Please design the foot of a swivelling machine vise. We need 1,500 a year. Datum: the swivel axis, with the table at z = 0.

- Table: 14 mm T-slots, M12 bolts and 14 mm keys, all in the one slot under the axis. At most 200 mm wide across the slot.
- Turret: a flat disc of 83 mm radius turning on the plane z = 32. A mark on its rim reads the angle to one degree on your part.
- Two M10 T-bolts hang from the turret at radius 64 and must travel the full circle. Heads 18 × 18 × 7 mm, necks 11.7 mm square, bearing faces at z = 20. Each pulls 17.5 kN.
- Pivot pin: pressed shank 20.035 mm in diameter and 18 long, its shoulder at z = 31.5.

Cuts of 1 kN act up to 155 mm above the table. Coolant runs down through the turret 35 mm from the axis and must get away.

The part is wide and hollow underneath, so I sand cast it in grey iron with a core and machine the working faces.

The flange is 232 × 180 × 14 mm, with two open slots 15 mm wide for the M12 bolts. A groove 14 mm wide and 4 deep takes the keys. The sole is relieved inside 76 mm radius, so it bears on its outer part.

The T-bolts run in a ring groove with a 12.5 mm throat, 12 mm lips and a room of 20 × 10 mm. The 7 mm heads can drop 3 mm when slack. They are 25.5 mm across corners and enter through a 27 mm hole from below, which leaves the lips unbroken.

The pivot's boss lies 0.5 mm below the top, so the turret rests on the outer ring. A 3 mm recess round the boss leads coolant to two 6.6 mm drains at any swivel angle. The dial is a cone with 360 engraved ticks. Without figures the 36 long ticks look alike and the angle can't be read without counting, so engraved figures 3 mm high stand below the long ticks, from 0 to 350. The cone has 5.7 mm free there; with a gap of 1 mm under the ticks, 1.7 mm is left below the figures. The 0 is at −y, where the turret's mark stands when the vise lies along the slot, and the figures rise anticlockwise as seen from above.

CAD program (CadQuery, mm):

```python
"""Base."""

from math import cos, radians, sin, tan
import cadquery as cq

STOCK = 2.5
DRAFT = 1.2
CAST_R = 4
MOUTH = 0.8  # lead-in of reamed bores, which also clears a turned shoulder's radius
CLEAR = 6.6
KEY_TAP = 10
BASE_H, FLANGE_T, FLANGE_L, FLANGE_R, FLANGE_SLANT = 32, 14, 232, 90, 25
DIAL_R, DIAL_H, DIAL_SLANT = 83, 12, 20
SLOT_W, SLOT_X = 15, 103  # open slots for M12 bolts in 14 mm table T-slots (ISO 299)
KEY_W, KEY_DEPTH, KEY_X = 14, 4, 84  # seats for 14 mm table keys
RECESS_R, RECESS_TOP, RECESS_UNDER, SOLE_R, SOLE_RELIEF = 47, 3, 13, 76, 5
RING_R, THROAT_W, LIP_H, ROOM_W, ROOM_H = 64, 12.5, 12, 20, 10  # ring groove for DIN 787 size 12 bolts, whose heads hang clear of the floor when slack
LOAD_D, LOAD_BEVEL = 27, 2  # the bolts' loading hole; its bevel lifts a head that has sunk into it
PRESS_D = 20
PIVOT_BOSS_R, PIVOT_BOSS_DOWN = 17, 0.5
DRAIN_Y = 35  # two holes let out the coolant that comes down through the turret, and hold the base on the mill
TICKS = {10: 7, 5: 5, 1: 3.5}  # length of every 10th, 5th and single degree
DIAL_TICK_W, DIAL_TICK_DEPTH = 0.7, 0.15
FIGURE_H, FIGURE_W, FIGURE_PITCH, FIGURE_GAP = 3, 1.8, 2.6, 1  # the gap is to the long tick above
STROKE_W, STROKE_DEPTH = 0.4, 0.2  # deep enough for the ends of three flat figures on the round dial
# Each figure from 0 to 9 is made of straight strokes; those across have x = 0
STROKES = {"a": (0, 2), "b": (1, 1), "c": (1, -1), "d": (0, -2), "e": (-1, -1), "f": (-1, 1), "g": (0, 0)}
FIGURES = ["abcdef", "bc", "abdeg", "abcdg", "bcfg", "acdfg", "acdefg", "abc", "abcdefg", "abcdfg"]


def tick_length(degree):
    return next(length for step, length in TICKS.items() if degree % step == 0)


def turned(*points):
    """A closed outline turned about Z; a third number rounds that corner."""
    corners = [p[:2] for p in points]
    sketch = cq.Sketch().polygon(corners + corners[:1])
    for x, y, *radius in points:
        if radius:
            nearest = cq.selectors.NearestToPointSelector((x, y, 0))
            sketch = sketch.reset().vertices(nearest).fillet(radius[0])
    return cq.Workplane("XZ").placeSketch(sketch.reset()).revolve(360, (0, 0, 0), (0, 1, 0))


def tapped(depth, d=6, core=5):
    """A blind thread down from the origin, drilled 2 deeper."""
    drilled = cq.Workplane().circle(core / 2).extrude(-(depth + 2))
    return cq.Workplane().circle(d / 2).extrude(-depth).union(drilled)


def tick(length, width, depth):
    """An engraved vee from the origin along +x, in a face that looks along +z."""
    return (
        cq.Workplane("YZ", origin=(-1, 0, 0))
        .polyline([(-width, depth), (0, -depth), (width, depth)])
        .close()
        .extrude(length + 1)
    )


def engraved(number):
    """A number that ends in 0, centred on the origin with its top toward +y, in a face that looks along +z."""
    across, upright = [], []
    for n, digit in enumerate(str(number)):
        middle = (n - (len(str(number)) - 1) / 2) * FIGURE_PITCH
        for stroke in FIGURES[int(digit)]:
            x, y = STROKES[stroke]
            at = (middle + x * (FIGURE_W - STROKE_W) / 2, y * (FIGURE_H - STROKE_W) / 4)
            (upright if x else across).append(at)
    sketch = (
        cq.Sketch()
        .push(across)
        .rect(FIGURE_W, STROKE_W)
        .reset()
        .push(upright)
        .rect(STROKE_W, (FIGURE_H + STROKE_W) / 2)
        .reset()
        .clean()
    )
    return cq.Workplane(origin=(0, 0, -STROKE_DEPTH)).placeSketch(sketch).extrude(2 * STROKE_DEPTH)


def base_form():
    """The base as its pattern draws, with stock on sole, top and dial."""
    foot_r, top = DIAL_R + DIAL_H * tan(radians(DIAL_SLANT)), BASE_H + STOCK
    tx, ty = FLANGE_R * sin(radians(FLANGE_SLANT)), FLANGE_R * cos(radians(FLANGE_SLANT))
    cx, cy = FLANGE_L / 2, ty - (FLANGE_L / 2 - tx) * tan(radians(FLANGE_SLANT))
    rim = (
        cq.Workplane()
        .moveTo(cx, cy)
        .lineTo(tx, ty)
        .threePointArc((0, FLANGE_R), (-tx, ty))
        .lineTo(-cx, cy)
        .lineTo(-cx, -cy)
        .lineTo(-tx, -ty)
        .threePointArc((0, -FLANGE_R), (tx, -ty))
        .lineTo(cx, -cy)
        .close()
        .val()
    )
    plan = (
        cq.Sketch()
        .face(rim)
        .vertices(">X or <X")
        .fillet(6)
        .reset()
        .push([(-SLOT_X - 15, 0), (SLOT_X + 15, 0)])
        .slot(30, SLOT_W, mode="s")
        .reset()
    )
    envelope = turned(
        (0, -STOCK),
        (FLANGE_L, -STOCK),
        (FLANGE_L, FLANGE_T),
        (foot_r + 0.2, FLANGE_T, CAST_R),
        (foot_r - 0.5, top),
        (RECESS_R + 1, top),
        (RECESS_R, BASE_H - RECESS_TOP, CAST_R),
        (PIVOT_BOSS_R, BASE_H - RECESS_TOP, 2),
        (PIVOT_BOSS_R - 1, top),
        (0, top),
    )
    return (
        cq.Workplane(origin=(0, 0, -STOCK))
        .placeSketch(plan)
        .extrude(top + STOCK, taper=DRAFT)
        .intersect(envelope)
        .faces()
        .filter(lambda f: f.BoundingBox().zmin < 0 < f.BoundingBox().zmax)
        .edges()
        .filter(lambda e: e.BoundingBox().zmin > FLANGE_T - 1)
        .fillet(1.5)
    )


def base_core():
    # The relief under the base
    return turned(
        (0, -STOCK),
        (SOLE_R, -STOCK),
        (SOLE_R - 1, SOLE_RELIEF, CAST_R),
        (RECESS_R, SOLE_RELIEF, 3),
        (RECESS_R - 1, RECESS_UNDER, CAST_R),
        (0, RECESS_UNDER),
    )


lip_z, slant = BASE_H - LIP_H, tan(radians(DIAL_SLANT))
base = base_form().cut(base_core())
base = base.cut(cq.Workplane().rect(2 * FLANGE_L, 2 * FLANGE_L).extrude(-2 * STOCK))

# top and dial
base = base.cut(
    turned(
        (0, BASE_H),
        (DIAL_R, BASE_H),
        (DIAL_R + (DIAL_H + 1) * slant, BASE_H - DIAL_H - 1),
        (FLANGE_L, 2 * BASE_H),
        (0, 2 * BASE_H),
    )
)

# ring groove
base = base.cut(
    turned(
        (RING_R - ROOM_W / 2, lip_z - ROOM_H),
        (RING_R + ROOM_W / 2, lip_z - ROOM_H),
        (RING_R + ROOM_W / 2, lip_z),
        (RING_R + THROAT_W / 2, lip_z),
        (RING_R + THROAT_W / 2, BASE_H + 1),
        (RING_R - THROAT_W / 2, BASE_H + 1),
        (RING_R - THROAT_W / 2, lip_z),
        (RING_R - ROOM_W / 2, lip_z),
    )
)
base = base.cut(cq.Workplane(origin=(0, RING_R, 0)).circle(LOAD_D / 2).extrude(lip_z))
bevel = cq.Solid.makeCone(
    LOAD_D / 2,
    LOAD_D / 2 + LOAD_BEVEL + 0.5,
    LOAD_BEVEL + 0.5,
    pnt=cq.Vector(0, RING_R, lip_z - ROOM_H - LOAD_BEVEL),
)
base = base.cut(cq.Workplane(obj=bevel))

boss_top = cq.Workplane(origin=(0, 0, BASE_H - PIVOT_BOSS_DOWN))
base = (
    base.cut(boss_top.circle(PIVOT_BOSS_R).extrude(STOCK))
    .copyWorkplane(cq.Workplane(origin=(0, 0, BASE_H - PIVOT_BOSS_DOWN)))
    .pushPoints([(0, 0)])
    .cskHole(PRESS_D, PRESS_D + 2 * MOUTH, 90)
    .pushPoints([(0, -DRAIN_Y), (0, DRAIN_Y)])
    .hole(CLEAR)
)

base = base.cut(cq.Workplane().rect(FLANGE_L, KEY_W).extrude(KEY_DEPTH))
for x in (-KEY_X, KEY_X):
    base = base.cut(tapped(KEY_TAP).rotate((0, 0, 0), (1, 0, 0), 180).translate((x, 0, KEY_DEPTH)))

dial = cq.Location((DIAL_R, 0, BASE_H), (0, 1, 0), 90 - DIAL_SLANT)
ticks = [
    tick(tick_length(a), DIAL_TICK_W, DIAL_TICK_DEPTH)
    .val()
    .moved(cq.Location((0, 0, 0), (0, 0, 1), a) * dial)
    for a in range(360)
]
base = base.cut(cq.Workplane(obj=cq.Compound.makeCompound(ticks)))

# figures below the long ticks; 0 is at -y, under the turret's mark when the vise lies along the slot
below_tick = cq.Location((TICKS[10] + FIGURE_GAP + FIGURE_H / 2, 0, 0), (0, 0, 1), 90)
figures = [
    solid.moved(cq.Location((0, 0, 0), (0, 0, 1), a - 90) * dial * below_tick)
    for a in range(0, 360, 10)
    for solid in engraved(a).solids().vals()
]
base = base.cut(cq.Workplane(obj=cq.Compound.makeCompound(figures)))

result = base
```
